A gripper's jaws close when a nut is pulled back along this screw. A gearmotor turns it.

Datum: the seat of the front thrust bearing; distances toward the motor.

- Nut: bronze, 12.8 mm in diameter, 26 mm long. With the jaws shut it lies from -34 to -8 mm; to open, it moves 9.8 mm forward. A rod fills its front end up to -26 mm when shut.
- Two thrust bearings, 8 × 16 × 5 mm, stand between seats at 0 and 13 mm.
- Behind them is a 9 mm bore.
- Motor shaft: 4 mm hexagon, from 16 to 22.5 mm, not perfectly in line.
- Load: 500 N in use, 700 N at most, at 0.3 N m.
- The grip must hold without power.
- Greased, behind seals that may weep.
- 60 a year.

Holding without power settles the thread: M6 × 1 climbs at only 3.4°, so with ordinary greased friction it can't be driven backward. Stainless 316 survives a weeping seal and runs well against bronze.

The thread reaches from -24 to -4 mm. Its tip stays 2 mm clear of the rod when shut, with 16 mm of thread in the nut. Fully open, 6 mm is still engaged.

A 14 mm collar, 2.85 mm thick, sits between the two bearings and takes the load both ways with 0.15 mm of end play. The shank is 7.98 mm for the bearings' bores.

The narrowest section, 4.7 mm at the thread's relief, sees 700 / 17.3 = 40 MPa in tension.

The tail has a rotary-broached hexagon socket, 4.1 mm across flats and 6 mm deep. It slips over the motor's hexagon with a little play, so misalignment doesn't load the motor's bearing.

The part in CadQuery (millimetres):

```python
"""Lead screw. Its collar lies between two thrust bearings, and its socket floats on the gearmotor's hexagon. All is packed with PTFE grease.
z runs toward the motor, and the datum, the front bearing's seat, is at z = 54."""

from math import cos, radians, tan
import cadquery as cq

HEX = 4
SPINDLE_END = 67
SCREW_BEARING = (8, 16, 5)
SCREW_BEARING_Z = 54
GRIP_MOTOR_Z = 79
NUT_Z = 20


def half_section(*points):
    """The sketch of a turned piece from (diameter, z) corners."""
    return cq.Workplane("XZ").polyline([(d / 2, z) for d, z in points]).close()


SCREW_TIP, SCREW_END, SCREW_TAIL, HEX_FLATS, HEX_DEPTH = NUT_Z + 10, 50, GRIP_MOTOR_Z - 3.5, HEX + 0.1, 6
SCREW_COLLAR = (SCREW_BEARING_Z + SCREW_BEARING[2], SPINDLE_END - SCREW_BEARING[2] - 0.15)  # its faces, with the end play


def hex_socket(body, z):
    """Cuts the broached socket for a gearmotor's shaft, with chip room under it."""
    floor = z - HEX_DEPTH - 1
    point = HEX_FLATS / 2 * tan(radians(20))  # the drill's 140 degree point
    bore = half_section((0, z), (HEX_FLATS, z), (HEX_FLATS, floor), (0, floor - point)).revolve(360, (0, 0), (0, 1))
    six = cq.Workplane("XY", origin=(0, 0, z)).polygon(6, HEX_FLATS / cos(radians(30))).extrude(-HEX_DEPTH)
    return body.cut(bore).cut(six)


d, collar, (a, b) = SCREW_BEARING[0] - 0.02, SCREW_BEARING[1] - 2, SCREW_COLLAR
screw = half_section(
    (0, SCREW_TIP), (4.7, SCREW_TIP), (6, SCREW_TIP + 0.65), (6, SCREW_END), (4.7, SCREW_END), (4.7, SCREW_END + 2), (d - 0.6, SCREW_END + 2), (d, SCREW_END + 2.3),
    (d, a), (collar, a), (collar, b), (d, b), (d, SCREW_TAIL - 0.3), (d - 0.6, SCREW_TAIL), (0, SCREW_TAIL),
).revolve(360, (0, 0), (0, 1))

result = hex_socket(screw, SCREW_TAIL)
```
